- Caps one end of a stator tooth, so that a needle can wind a coil over it without the wire touching iron or slipping off.
- Datum: the stack's end face, radii from the shaft's axis. The tooth is 14 wide from 52 to 69 and has a 21 wide shoe toward the bore; teeth stand every 30°. A 3 mm hole lies behind it at 73.5.
- Slot liners, 0.25 thick, stand 2.4 above the face along both flanks, the back of the shoe and the yoke.
- The coil fills radii 52.5 to 68.8 in three steps. Its end turns build up 4.8, 6.4 and 7.9 mm, highest outside.
- The coil's wire starts at one end of the stack and finishes at the other, each time leaving outward near the tooth's middle. Links between coils run round at radius 76.
- Inside radius 54 a steel ring lies 12 mm above the face.
- 110 °C, 400 V; 288,000 a year, the same piece for both ends.

The wire's pull will hold this piece, so it only has to stay put until winding starts. A peg in the hole does that without a clip. A plain one of 2.8 mm would be 0.2 loose in the 3 mm hole, and the piece could drop off before the first turn. So the peg has three crush ribs on a 3.15 mm circle, from its root to 1 mm short of its tip. Their 3° draft leaves them 2.94 across at their ends, so they enter freely, and the 1.4 mm next to the root grips. PBT-GF30 takes the pull and the heat, and moulds in one stroke, parted 2.5 mm up, where the supports begin.

The foot is 3 mm thick and follows the tooth 0.1 inside its edge, so the liners pass beside it. From 2.5 mm up, the supports reach out over the liners' ends and keep them in. The wire is pulled over the foot's top edges along the flanks, and square ones can nick its enamel. They are rounded to 0.5, which just fits above the parting.

The inner support is 9 high. The coil reaches 3 + 4.8 = 7.8 there, and 3 mm stay free below the steel ring. The outer supports are 12.5 high against 10.9 of coil. They are two, with a 13 mm gate between them for the wire ends. They end within radius 72.5, which leaves room behind them for the links.

CAD program (FreeCAD, mm):

```python
"""Tooth insulator. Caps one end of a tooth; the foot lies on z = 0 between the liners."""

import math
import FreeCAD as App
import Part
from FreeCAD import Vector

CORE_DRAFT = 3
TEETH = 12  # one ring, wound by a needle through its 4.2 slot mouths
TOOTH_W, TOOTH_ROOT, TOOTH_NECK, SHOE_W, SHOE_ANGLE, YOKE_LEAN, SLOT_R = 14, 69, 52, 21, 55, 2, 0.5
PEG_HOLE = 3
PEG_AT = 73.5
CRUSH_D, CRUSH_RIB = 3.15, 0.6  # three ribs on the peg grip the hole until winding starts
LINER_T = 0.25
CAP_FOOT, CAP_T, CAP_WALL, CAP_D, CAP_PLAY = 2.5, 3, 2, 155, 0.1
CAP_INNER_H, CAP_OUTER_H, CAP_GATE_W, CAP_OUTER_W = 9, 12.5, 13, 31.5
WIRE, COIL_ROWS, COIL_LAYERS = 0.9, 6, (6, 8, 10)  # over the enamel; 144 turns in three steps, which leave the needle a lane of 3.5
COIL_TOP = TOOTH_ROOT - LINER_T


def tan(degrees):
    return math.tan(math.radians(degrees))


def polar(r, degrees):
    return r * math.cos(math.radians(degrees)), r * math.sin(math.radians(degrees))


def outline(points, z=0):
    """A closed wire through points, rounded where a point has a radius."""
    corners = [Vector(p[0], p[1], z) for p in points]
    path = []
    for i, p in enumerate(points):
        corner = corners[i]
        if len(p) > 2:
            a = (corners[i - 1] - corner).normalize()
            b = (corners[(i + 1) % len(corners)] - corner).normalize()
            half = a.getAngle(b) / 2
            length = p[2] / math.tan(half)
            middle = corner + (a + b).normalize() * (p[2] / math.sin(half) - p[2])
            path.append((corner + a * length, middle, corner + b * length))
        else:
            path.append((corner,))
    edges = []
    for i, p in enumerate(path):
        edges.append(Part.LineSegment(path[i - 1][-1], p[0]).toShape())
        if len(p) > 1:
            edges.append(Part.Arc(*p).toShape())
    return Part.Wire(edges)


def support(x, y, width, top):
    """A coil support centred on x, y, with 1 degree of draft."""
    wires = []
    for z in (CAP_FOOT, top):
        inset = (z - CAP_FOOT) * tan(1)
        a, b, r = CAP_WALL / 2 - inset, width / 2 - inset, 0.5 - inset
        wires.append(outline([(x - a, y - b, r), (x + a, y - b, r), (x + a, y + b, r), (x - a, y + b, r)], z))
    return Part.makeLoft(wires, True, True)


def pin(x, y, d, length):
    """A drafted pin that hangs from z = 0."""
    return Part.makeCone(d / 2 - length * tan(CORE_DRAFT), d / 2, length, Vector(x, y, -length))


inner = COIL_TOP - len(COIL_LAYERS) * COIL_ROWS * WIRE
reach = TOOTH_ROOT * tan(180 / TEETH) - 1.5

# one side of the tooth, CAP_PLAY inside the steel
front = inner - CAP_WALL
flank = TOOTH_W / 2 - CAP_PLAY
neck = TOOTH_NECK - CAP_PLAY / math.sin(math.radians(SHOE_ANGLE))  # at y = TOOTH_W / 2
root = TOOTH_ROOT + CAP_PLAY / math.cos(math.radians(YOKE_LEAN))  # at y = TOOTH_W / 2
side = [
    (front, TOOTH_W / 2 + (neck - front) * tan(SHOE_ANGLE)),
    (neck + CAP_PLAY / tan(SHOE_ANGLE), flank, SLOT_R + CAP_PLAY),
    (root - CAP_PLAY * tan(YOKE_LEAN), flank, SLOT_R + CAP_PLAY),
    (root + (reach - TOOTH_W / 2) * tan(YOKE_LEAN), reach),
    (CAP_D / 2, reach),
]
cap = Part.Face(outline([(x, -y, *r) for x, y, *r in side] + side[::-1])).extrude(Vector(0, 0, CAP_T))
rim = Part.makeCylinder(CAP_D / 2 - CAP_PLAY, CAP_T).rotated(Vector(0, 0, 0), Vector(0, 0, 1), 180)
cap = cap.common(rim)

# the wire is pulled over the flanks' top edges: round from the parting up
flank_edges = [
    e for e in cap.Edges
    if abs(e.CenterOfMass.z - CAP_T) < 1e-5 and abs(abs(e.CenterOfMass.y) - flank) < 1e-5
]
cap = cap.makeFillet(CAP_T - CAP_FOOT, flank_edges)

# the inner and the two outer coil supports
supports = [support(inner - CAP_WALL / 2, 0, SHOE_W + 3, CAP_INNER_H)]
for sign in (1, -1):
    supports.append(support(COIL_TOP + CAP_WALL / 2, sign * (CAP_GATE_W + CAP_OUTER_W) / 4,
                            (CAP_OUTER_W - CAP_GATE_W) / 2, CAP_OUTER_H))

peg = pin(PEG_AT, 0, PEG_HOLE - 0.2, CAP_T)
# its crush ribs end 1 mm short of the tip, which leads them in
ribs = [polar((CRUSH_D - CRUSH_RIB) / 2, 60 + 120 * k) for k in range(3)]
ribs = [pin(PEG_AT + x, y, CRUSH_RIB, CAP_T - 1) for x, y in ribs]

result = cap.multiFuse(supports + [peg] + ribs).removeSplitter()
Part.show(result)
```
